On a ruler that draws circles, this part reads the radius off the scale, guides the pencil down and carries the clamp's thread. Heights are from the paper, distances from the pencil's axis.

Below it is an ABS slider with its top face at 3.2 mm and a 5.6 mm square socket with 1.1 mm corners. The socket's floor is at 1.1 mm, with a ring up to 1.4 mm round a pencil cone 2.9 mm wide. The joint is permanent and must keep the pointer square to the scale. An acetal nut, 18 mm across and 1.8 mm thick, rests on the ruler at 3.5 mm and needs 0.5 mm of lift. Its thread is M9 x 1.25, right-handed, 7.75 mm inside, and it goes on from below before the joint is made. It loads the thread with up to 60 N.

The scale's bevel falls from 3.5 mm high at 11.5 mm to 1 mm high at 17.5 mm, and its shortest ticks start at 14.7 mm. Pencils are sharpened to a 20 degree cone. Quantity: 200,000 a year.

One ABS moulding does all three jobs and welds to the slider. Two slides in the mould form the thread, and the gate is on the hub's rim, away from the weld.

The 6 mm square spigot laps the socket by 0.2 mm a side, which melts under ultrasound: about 22 mm² of weld, so 60 N gives 2.7 MPa. The square holds the aim, and a taper at the end centres it first. Its corners measure 7.4 mm across and pass through the nut. The stem's shoulder seats on the slider and sets the height.

The stem is 8.75 mm over its thread, which gives 0.25 mm of play. The funnel inside narrows from 6.4 to 2.6 mm, with no face flatter than 45 degrees to catch the point, and leaves at least 0.85 mm of wall under the thread.

The plate is 1 mm thick with its underside at 5.8 mm, which gives the nut its lift. It stays level to 9.8 mm, past the nut's rim, then dips 36 degrees to a tip over the ticks at 15.3 mm.

CAD program (FreeCAD, mm):

```python
"""Pointer. Teardrop, threaded stem and pencil funnel in one. The origin is on the paper."""

import FreeCAD as App
import Part
from FreeCAD import Vector
from math import asin, cos, radians, sin, tan

PLAY = 0.25  # in the thread
RULER_T = 3.5
THREAD_D, MINOR_D, PITCH, FLANK = 9, 7.75, 1.25, 30
CREST_W, THREAD_CHAMFER = 0.25, 0.5
THREAD_PHASE = 180  # the groove runs out on the side away from the pointer's root
NUT_T = 1.8
NUT_LIFT = 0.5  # from the ruler until it meets the pointer
HUB_D, POINTER_T, POINTER_R = 10.4, 1, 0.2
POINTER_Z = RULER_T + NUT_T + NUT_LIFT
POINTER_L, TIP_R, TIP_Z = 15.3, 0.25, 3.1
DIP_Y, DIP_R, DIP_ANGLE = 9.8, 3, 36
FUNNEL_D = 6.4
LEDGE_D, LEDGE_Z = 3.8, 2.5
THROAT_D, THROAT_Z = 3.2, 2.1  # the ledge slopes down to it, so a pencil's point slides on
SEAM_D, SEAM_Z = 2.6, 1.5  # where the pointer ends and the slider's cone takes over
SPIGOT_W, SPIGOT_R = 6, 1.3  # square, so it keys the pointer to the scale; its corners pass through the nut
PILOT_W, PILOT_L = 0.4, 0.6  # taper that centres and squares it before welding
NECK_Z = RULER_T - 0.3

ORIGIN, AXIS = Vector(0, 0, 0), Vector(0, 0, 1)


def thread_ridge(arc, play=0):
    """The nut's thread over an arc, its middle on +X at z = 0. With play it is the stem's groove; the upper flanks bear."""
    rise = PITCH * arc / 360
    inner, outer = (MINOR_D - play) / 2, (THREAD_D + PLAY - play) / 2
    crest, base = (CREST_W / 2 + (r - MINOR_D / 2) * tan(radians(FLANK)) for r in (inner, outer))
    profile = Part.makePolygon([
        Vector(inner, 0, crest),
        Vector(inner, 0, -crest - play / 2),
        Vector(outer, 0, -base - play / 2),
        Vector(outer, 0, base),
        Vector(inner, 0, crest),
    ])
    helix = Part.makeHelix(PITCH, rise, THREAD_D / 2)
    ridge = Part.Wire(helix).makePipeShell([profile], True, True)
    return ridge.rotated(ORIGIN, AXIS, -arc / 2).translated(Vector(0, 0, -rise / 2))


def dip_point(radius, angle):
    """Point in the side view, on an arc about the centre of the dip."""
    return Vector(
        -HUB_D,
        DIP_Y + radius * sin(radians(angle)),
        POINTER_Z - DIP_R + radius * cos(radians(angle)),
    )


def rounded_square(width, radius, z):
    """Outline of a square with rounded corners, centred on the axis."""
    side, bend = width / 2, width / 2 - radius
    middle = bend + radius * cos(radians(45))
    edges = []
    for turn in range(4):
        rotation = App.Rotation(AXIS, 90 * turn)
        a, b, c, d = (
            rotation.multVec(Vector(x, y, z))
            for x, y in ((side, -bend), (side, bend), (middle, middle), (bend, side))
        )
        edges += [Part.makeLine(a, b), Part.Arc(b, c, d).toShape()]
    return Part.Wire(edges)


top = POINTER_Z + POINTER_T
lean = asin((HUB_D / 2 - TIP_R) / (POINTER_L - TIP_R))

# Teardrop, from its side view and its plan
lower = [dip_point(DIP_R, angle) for angle in (0, DIP_ANGLE / 2, DIP_ANGLE)]
upper = [dip_point(DIP_R + POINTER_T, angle) for angle in (0, DIP_ANGLE / 2, DIP_ANGLE)]
slope = Vector(0, cos(radians(DIP_ANGLE)), -sin(radians(DIP_ANGLE))) * POINTER_L
side_view = Part.Wire([
    Part.Arc(lower[0], lower[1], lower[2]).toShape(),
    Part.makePolygon([lower[2], lower[2] + slope, upper[2] + slope, upper[2]]),
    Part.Arc(upper[2], upper[1], upper[0]).toShape(),
    Part.makePolygon([
        upper[0],
        Vector(-HUB_D, -POINTER_L, top),
        Vector(-HUB_D, -POINTER_L, POINTER_Z),
        lower[0],
    ]),
])
side_view = Part.Face(side_view).extrude(Vector(2 * HUB_D, 0, 0))

hub_x, hub_y = HUB_D / 2 * cos(lean), HUB_D / 2 * sin(lean)
tip_x, tip_y = TIP_R * cos(lean), POINTER_L - TIP_R + TIP_R * sin(lean)
hub_left, hub_right = Vector(-hub_x, hub_y, TIP_Z), Vector(hub_x, hub_y, TIP_Z)
tip_left, tip_right = Vector(-tip_x, tip_y, TIP_Z), Vector(tip_x, tip_y, TIP_Z)
plan = Part.Wire([
    Part.Arc(hub_left, Vector(0, -HUB_D / 2, TIP_Z), hub_right).toShape(),
    Part.makeLine(hub_right, tip_right),
    Part.Arc(tip_right, Vector(0, POINTER_L, TIP_Z), tip_left).toShape(),
    Part.makeLine(tip_left, hub_left),
])
plan = Part.Face(plan).extrude(Vector(0, 0, top))
pointer = side_view.common(plan)

# Round the upper outline, but not the edges that run across the pointer
outline = []
for face in pointer.Faces:
    u_min, u_max, v_min, v_max = face.ParameterRange
    if face.normalAt((u_min + u_max) / 2, (v_min + v_max) / 2).z > 0.5:
        outline += [edge for edge in face.Edges if edge.BoundBox.YLength > 0.1]
pointer = pointer.makeFillet(POINTER_R, outline)

# Threaded stem
stem = Part.makeCylinder((THREAD_D - PLAY) / 2, POINTER_Z - NECK_Z, Vector(0, 0, NECK_Z))
stem = stem.makeChamfer(
    THREAD_CHAMFER, [edge for edge in stem.Edges if edge.BoundBox.ZMax < NECK_Z + 0.01]
)
groove = thread_ridge(360, PLAY).rotated(ORIGIN, AXIS, THREAD_PHASE)
for turn in range(-1, 3):
    stem = stem.cut(groove.translated(Vector(0, 0, RULER_T + NUT_T / 2 + turn * PITCH)))
pointer = pointer.fuse(stem)

# Spigot
pilot_z = SEAM_Z + PILOT_L
square = rounded_square(SPIGOT_W, SPIGOT_R, pilot_z)
spigot = Part.Face(square).extrude(Vector(0, 0, NECK_Z - pilot_z))
pilot_end = rounded_square(SPIGOT_W - 2 * PILOT_W, SPIGOT_R - PILOT_W, SEAM_Z)
pilot = Part.makeLoft([square, pilot_end], True, True)
pointer = pointer.fuse(spigot.fuse(pilot))

# Funnel, with a rounded lip
funnel = Part.makePolygon([
    Vector(0, 0, SEAM_Z),
    Vector(SEAM_D / 2, 0, SEAM_Z),
    Vector(THROAT_D / 2, 0, THROAT_Z),
    Vector(LEDGE_D / 2, 0, LEDGE_Z),
    Vector(FUNNEL_D / 2, 0, top),
    Vector(0, 0, top),
    Vector(0, 0, SEAM_Z),
])
funnel = Part.Face(funnel).revolve(ORIGIN, AXIS, 360)
pointer = pointer.cut(funnel)
lip = [
    edge for edge in pointer.Edges
    if len(edge.Vertexes) == 1 and edge.BoundBox.ZMin > top - 0.01
]
pointer = pointer.makeFillet(POINTER_R, lip)

result = pointer
Part.show(result)
```
